A magnetic tape, 112 x 10 x 1.4 mm, has to be held beside a sliding block for a read head. All distances are from the plane through the guide rods. The two end caps' side faces are at 6.5 mm; the caps are at least 10 mm thick, 124 mm apart, with an M2.5 thread 5 mm from each inner face. The block moves between them with its side at 9.5 mm, and must not touch the part. The head's face is at 15.4 mm, and its gap to the tape may be 0.1 to 1 mm. The head's bracket passes along one side, 6 mm from the tape's centre line, which is also the line of the threads. Each instrument has two, so 600 a year. Expect alcohol wipes.

The bar has to bridge the moving block, so it is a shallow channel: two feet on the caps and a thin web between them. Working back from the head, 15.4 less a 0.5 mm gap and 1.4 mm of tape puts the web's outer face at 13.5 mm. A 3.5 mm web then leaves 0.5 mm to the block.

The feet are 3.5 mm high and bear on 7.5 mm of each cap. The relief between them is 125 mm long, 0.5 mm past each cap's inner face, making the bar 140 mm long. A relief of 124 mm would only bring the feet flush with the caps' inner faces. A block run up to a cap would then touch the foot too, and since the 2.9 mm holes let the bar shift 0.2 mm on its screws, it could strike the foot first and push the scale along. The extra 0.5 mm leaves 0.3 mm even after that shift.

It is milled from aluminium bar and anodised. The 10 mm width matches the tape and clears the bracket by 1 mm. One 2.9 mm hole through each foot takes an M2.5 screw, outside the tape's length.

The model, in CadQuery:

```python
"""Scale bar."""

import cadquery as cq

CLEAR = {2: 2.4, 2.5: 2.9, 3: 3.4, 4: 4.5, 5: 5.5, 6: 6.6}
CAP_W, CAP_T, SPAN = 13, 10, 124
SCALE_Y, SCALE_W, SCALE_L, SCALE_T, SCALE_FOOT = -6, 10, 140, 3.5, 3.5
SCALE_ROOM = 0.5  # the relief runs this far past each cap's inner face, so that the block stays off the feet

SCALE_HOLES = [(0, z) for z in (CAP_T / 2, -SPAN - CAP_T / 2)]

foot = -CAP_W / 2
inner = foot - SCALE_FOOT
outer = inner - SCALE_T
ends = (-(SPAN + SCALE_L) / 2, (SCALE_L - SPAN) / 2)

bar = (
    cq.Workplane("XZ", origin=(0, SCALE_Y, 0))
    .polyline(
        [
            (outer, ends[0]),
            (foot, ends[0]),
            (foot, -SPAN - SCALE_ROOM),
            (inner, -SPAN - SCALE_ROOM),
            (inner, SCALE_ROOM),
            (foot, SCALE_ROOM),
            (foot, ends[1]),
            (outer, ends[1]),
        ]
    )
    .close()
    .extrude(SCALE_W / 2, both=True)
)

holes = (
    cq.Workplane("YZ", origin=(outer, SCALE_Y, 0))
    .pushPoints(SCALE_HOLES)
    .circle(CLEAR[2.5] / 2)
    .extrude(SCALE_FOOT + SCALE_T)
)

result = bar.cut(holes)
```
